We need a carrier for the flight controller of a spraying drone, 300 a year. It bridges a hatch 192 mm wide (x) and 156 mm long (y) in the frame's upper plate.

The datum is the hatch's centre, on the plate's top face. Eight upright M3 threads are there to fix it: four at x ±28, y ±100, beyond the hatch, under clearance holes in the 1.9 mm plate, and four in posts inside the hatch at x ±30, y ±17, whose tops are level with the datum face. These posts stand on the middle of the frame's 1.9 mm lower plate, which flexes.

The controller weighs 87 g, measures 46 × 73 × 18 mm and sits in the middle on 2 mm foam tape. Its leads leave sideways in x. Their centres are 13 mm above its underside, and they are up to 4 mm thick.

A receiver begins at y = 111 and a bus module at y = -114. The rotors shake the frame at up to 93 Hz, and the controller's gyroscopes must not see a resonance below that. The bay is closed but can be damp.

Stiffness decides this part, since its first resonance must lie above 93 Hz. The posts give with the lower plate, so the deck has to hold the middle over the 200 mm between its end screws. A flat sheet would be too soft there: 48 × 70,000 × 46.9 / 200³ = 19.7 N/mm, which with the controller and half the sheet, 128 g, gives about 62 Hz. I bend the long edges up into a channel: 82 mm wide, 216 mm long, 12 mm high.

The flanges end 10.1 mm above the deck's face. The thickest leads pass with their undersides at 2 + 13 - 2 = 13 mm, so they clear by 2.9 mm.

The material is 1.9 mm 5052-H32, laser cut and folded on a brake. This alloy takes the 2 mm inside radius without cracking. Anodising protects it in damp air.

Eight 3.4 mm holes match the threads. The ends stop at y ±108, 3 mm short of the receiver. Two windows of 48 × 44 mm, between the controller and the end screws, save about 10 g each.

I expect the first mode a little above 100 Hz. That margin is small and has to be measured.

The model, in build123d:

```python
"""Avionics deck. A channel over the hatch, on four standoffs at its ends and four posts round the flight controller. Its first mode is expected above 100 Hz, which has to be measured; the rotors turn at 93 Hz at most."""

from build123d import *

M3_CLEAR = 3.4
SHEET, BEND_R = 1.9, 2
DECK, DECK_WINDOW, DECK_WINDOW_Y = (82, 216, 12), (48, 44, 8), 64
DECK_AT = (28, 100)
BOARD_AT = (30, 17)


def corners(x, y):
    return [(x, y), (-x, y), (-x, -y), (x, -y)]


DECK_SCREWS = corners(*DECK_AT) + corners(*BOARD_AT)


def deck_openings():
    with BuildSketch() as openings:
        with Locations(*DECK_SCREWS):
            Circle(M3_CLEAR / 2)
        with GridLocations(0, 2 * DECK_WINDOW_Y, 1, 2):
            RectangleRounded(*DECK_WINDOW)
    return openings.sketch


width, length, flange = DECK
with BuildPart() as deck:
    with BuildSketch(Plane.XZ):
        for inset, mode in ((0, Mode.ADD), (SHEET, Mode.SUBTRACT)):
            with Locations((0, flange)):
                RectangleRounded(width - 2 * inset, 2 * (flange - inset), BEND_R + SHEET - inset, mode=mode)
        Rectangle(width, flange, align=(Align.CENTER, Align.MIN), mode=Mode.INTERSECT)
    extrude(amount=length / 2, both=True)
    extrude(deck_openings(), SHEET, mode=Mode.SUBTRACT)

result = deck.part
```
